- Turns a roller brush from a toothed-belt pulley. Worn brushes are pulled off it by hand.
- Datum: the brush tube's end face, z outward.
- Tube: 40 mm outside, bored 36 H8 for 42 mm. An open slot across its end, 4.2 mm wide and 12 mm deep, is there for the drive.
- Bearing: 15 × 28 × 7 mm, z 23 to 30. A retaining ring beside it leaves a 19.5 mm opening inside its lugs.
- Pulley: z 30 to 53, bore 12 mm with a 4 mm keyway, held by an M4 screw and washer.
- Torque 2.6 N m, 5 N m peak, at 500 rpm.
- Wash water all round.
- One per machine, 200 machines a year.

The brush has to slide off by hand yet take 5 N m, so fit and drive are kept apart. A 35.96 mm plug, 40 mm long, centres the tube. A 4 mm cross hole, 8 mm in from the tube's end, holds the pin that enters the open slot and drives it. A spring pin won't do: outside its hole it opens towards its free size of 4.4 mm or more and jams in the 4.2 mm slot. The pin must be a solid stainless one, 4 m6, set with retaining compound in the cross hole, reamed 4 H7. A 39 mm collar stops the tube.

The stub is turned from 303 stainless. A 25 mm bore, 35 mm deep, takes about 140 g out of the plug. Beyond the collar, an 18 mm neck passes the retaining ring and forms the bearing's shoulder. The end stops 0.2 mm short of the pulley's face, so the M4 screw clamps pulley and bearing ring together against that shoulder.

At the keyseat 9.5 mm of the 12 mm is left, so peak torsion is 16 × 5,000 / (π × 9.5³) = 30 MPa.

The model, in CadQuery:

```python
"""Drive stub."""

import math
from itertools import pairwise
import cadquery as cq

THICK = 6
EDGE = 0.5
SINK = 0.2
PITCH = {3: 0.5, 4: 0.7, 5: 0.8, 6: 1, 8: 1.25}
CORE = {3: 2.5, 4: 3.3, 5: 4.2, 6: 5, 8: 6.8}
B6902 = (15, 28, 7, 19.2)
HEAD_Y = 564
BRUSH_L = 1100
BRUSH_BORE, BRUSH_SEAT = 35, (36, 42)  # the 40 x 2.5 tube as sold, and as bored at each end
BRUSH_PIN_Y = 542
BOSS_H = 12
BOSS_LIP = 2
PLATE_OUT = HEAD_Y + THICK
SEAT_OUT = PLATE_OUT + BOSS_H - BOSS_LIP
SMALL_W = 23
SMALL_BORE = 12
STUB_PLUG, STUB_HOLLOW, STUB_THREAD, BRUSH_PIN_D = 40, (25, 35), 12, 4  # stub shafts count from the roller's end
STUB_ROOT, STUB_SEAT = [(BRUSH_SEAT[0] - 0.04, 0), (39, 3)], SEAT_OUT - BRUSH_L / 2  # the roller slides on by hand, up to a collar
DRIVE_STUB = [*STUB_ROOT, (18, STUB_SEAT - B6902[2]), (B6902[0], STUB_SEAT - 0.2), (SMALL_BORE, STUB_SEAT + SMALL_W - 0.2)]
SMALL_KEY, SMALL_KEY_L, SMALL_KEYSEAT, SMALL_KEY_Y = 4, 14, 2.5, SEAT_OUT + 11  # DIN 6885 key 4 x 4


def turned(points):
    """A solid of revolution about z from its (radius, z) outline."""
    return cq.Workplane("XZ").polyline(points).close().revolve(360, (0, 0, 0), (0, 1, 0))


def shaft_line(start, steps, edge=EDGE):
    """(radius, z) along a stepped shaft that begins at z = start, its outside corners chamfered."""
    points = []
    for z, (a, b) in zip([start, *(z for _, z in steps)], pairwise([0, *(d / 2 for d, _ in steps), 0])):
        points += [(a, z), (b - edge, z), (b, z + edge)] if b > a else [(a, z - edge), (a - edge, z), (b, z)]
    return points


def shaft(start, *steps, edge=EDGE):
    return turned(shaft_line(start, steps, edge))


def bore_line(steps, edge=EDGE):
    """(radius, depth) down a stepped bore of (diameter, depth), with a lead-in at its mouth."""
    points, depth = [(steps[0][0] / 2 + edge, 0)], edge
    for d, end in steps:
        points += [(d / 2, depth), (d / 2, end)]
        depth = end
    return points


def bore(mouth, way, *steps, edge=EDGE):
    """A drilled bore, with the drill's cone at its end."""
    line = bore_line(steps, edge)
    tip = line[-1][1] + line[-1][0] * math.tan(math.radians(20))
    return turned([(r, mouth + way * depth) for r, depth in [(0, 0), *line, (0, tip)]])


def tapped(m, depth):
    """The steps of a blind tapped hole."""
    return (m, depth), (CORE[m], depth + 3 * PITCH[m])


def keyseat(radius, width, length, z, depth):
    """A round-ended seat on the +x side of a shaft, its floor at that radius."""
    return cq.Workplane("YZ", origin=(radius, 0, z)).slot2D(length, width, 90).extrude(depth)


def stub(steps, screw):
    pin = (
        cq.Workplane("YZ", origin=(0, 0, BRUSH_PIN_Y - BRUSH_L / 2))
        .circle(BRUSH_PIN_D / 2)
        .extrude(BRUSH_BORE, both=True)
    )
    return (
        shaft(-STUB_PLUG, *steps)
        .cut(bore(-STUB_PLUG, 1, STUB_HOLLOW))
        .cut(bore(steps[-1][1], -1, *tapped(screw, STUB_THREAD), edge=SINK))
        .cut(pin)
    )


result = stub(DRIVE_STUB, 4).cut(
    keyseat(SMALL_BORE / 2 - SMALL_KEYSEAT, SMALL_KEY, SMALL_KEY_L, SMALL_KEY_Y - BRUSH_L / 2, 4)
)
```
